A servo's third reduction needs a wheel for a hardened pinion of 11 teeth, module 0.4, 20°, shift +0.4, at 9.3 mm centres, to be turned 3.18 times slower with 0.65 N m at stall. It is fixed on the upper end of its own pinion (11 teeth, module 0.5, shift +0.4), where the teeth are turned down to Ø5.8. Counted from the top face of the output gear, which it overlaps, the case's roof is at 2.25 mm, and a Ø6.6 shaft shoulder stands 11 mm from its axis; it runs greased, 1,500 a year.

A reduction of 3.18 from 11 teeth asks for 35. Those two make 9.2 mm centres at module 0.4, so a shift of -0.14 with the pinion's +0.4 spreads them to 9.3. The tips come to Ø14.69, which passes the shaft's shoulder by 0.36 mm.

Of the 2.25 mm of height I use 1.7 for the teeth, with 0.35 below, over the output gear, and 0.2 above. The tooth force is 0.65 / 0.007 = 93 N, which gives about 1,850 MPa of contact stress on that width. Brass or soft steel would be crushed, so the wheel is 16MnCr5, case-hardened all over after turning, broaching and hobbing.

The hole is toothed like the pinion's end: Ø5.78 over the Ø5.8 tips, 0.02 tight, with slight play on the flanks and at the roots. Only the tips grip, which keeps the pressing force low, and the teeth carry the torque. The lower mouth is countersunk to start the pinion.

The part in FreeCAD (millimetres):

```python
"""Third wheel, as it stands in the servo; z = 0 is its underside, 0.35 above the output gear's top face."""

import math
import FreeCAD as App
import Part
from FreeCAD import Vector

LEAD_IN = 0.3
BACKLASH = 0.01


class Gear:
    def __init__(self, teeth, module, shift, backlash=BACKLASH):
        self.teeth, self.module, self.shift, self.backlash = teeth, module, shift, backlash


PRESSURE_ANGLE = 20
THIRD_WHEEL = Gear(35, 0.4, -0.14)
THIRD_PINION = Gear(11, 0.5, 0.4)
STUB_PRESS, STUB_PLAY, STUB_FLANK_PLAY = 0.02, 0.22, 0.01  # a pinion's turned-down teeth are pressed into its wheel's toothed hole
THIRD_STUB_D = 5.8
MOUTH_EDGE = 0.1
THIRD_WHEEL_B = 1.7


def polar(radius, degrees):
    return Vector(radius * math.cos(math.radians(degrees)), radius * math.sin(math.radians(degrees)), 0)


def tip_d(gear):
    return gear.module * (gear.teeth + 2 + 2 * gear.shift)


def root_d(gear):
    return gear.module * (gear.teeth - 2.5 + 2 * gear.shift)


def half_tooth(gear, radius, more=0):
    """Half the angle that an involute tooth spans at this radius."""
    pressure, pitch_r = math.radians(PRESSURE_ANGLE), gear.module * gear.teeth / 2
    thick = gear.module * (math.pi / 2 + 2 * gear.shift * math.tan(pressure)) - gear.backlash + more
    here = math.acos(min(1, pitch_r * math.cos(pressure) / radius))
    return math.degrees(thick / (2 * pitch_r) + math.tan(pressure) - pressure - math.tan(here) + here)


def flank(gear, outer_d=None, inner_d=None, more=0):
    """Radius and half angle of six points up a tooth: the hob's root fillet as a straight foot, then the involute."""
    root, outer = root_d(gear) / 2, (outer_d or tip_d(gear)) / 2
    inner, start = (inner_d or 2 * root) / 2, root + 0.55 * gear.module
    radii = [start + part * (outer - start) for part in (0, 0.15, 0.35, 0.65, 1)]
    return [(inner, half_tooth(gear, start, more) * start / inner), *((r, half_tooth(gear, r, more)) for r in radii)]


def toothed(gear, *sizes):
    """A gear's outline between two diameters, with a tooth on +x."""
    points, pitch = flank(gear, *sizes), 360 / gear.teeth
    (inner, foot), (outer, _) = points[0], points[-1]
    outline = []
    for k in range(gear.teeth):
        rise, fall = ([polar(r, k * pitch + side * a) for r, a in points] for side in (-1, 1))
        outline += [
            Part.LineSegment(rise[0], rise[1]),
            Part.Arc(*rise[1:4]),
            Part.Arc(*rise[3:]),
            Part.Arc(rise[-1], polar(outer, k * pitch), fall[-1]),
            Part.Arc(fall[5], fall[4], fall[3]),
            Part.Arc(fall[3], fall[2], fall[1]),
            Part.LineSegment(fall[1], fall[0]),
            Part.Arc(fall[0], polar(inner, (k + 0.5) * pitch), polar(inner, (k + 1) * pitch - foot)),
        ]
    return Part.Face(Part.Wire([curve.toShape() for curve in outline]))


def stub_hole(pinion, stub_d):
    """Major and minor diameter and flank play of a wheel's toothed hole, which is tight on the tips of its pinion's stub teeth."""
    return stub_d - STUB_PRESS, root_d(pinion) + STUB_PLAY, STUB_FLANK_PLAY


def lead_in(x, y, z, d, way=1, size=LEAD_IN):
    """The cone that chamfers the mouth of a hole; way is 1 where the mouth looks up."""
    return Part.makeCone(d / 2 + size, d / 2 - 0.1, size + 0.1, Vector(x, y, z), Vector(0, 0, -way))


def toothed_lead_in(z, major, minor, size, way=1):
    """The same for a toothed hole, from beyond its major diameter across its teeth."""
    return lead_in(0, 0, z, minor, way, (major - minor) / 2 + size)


major, minor, play = stub_hole(THIRD_PINION, THIRD_STUB_D)
wheel = toothed(THIRD_WHEEL).extrude(Vector(0, 0, THIRD_WHEEL_B))
wheel = wheel.cut(toothed(THIRD_PINION, major, minor, play).extrude(Vector(0, 0, THIRD_WHEEL_B)))
wheel = wheel.cut(toothed_lead_in(0, major, minor, MOUTH_EDGE, -1))

result = wheel
Part.show(result)
```
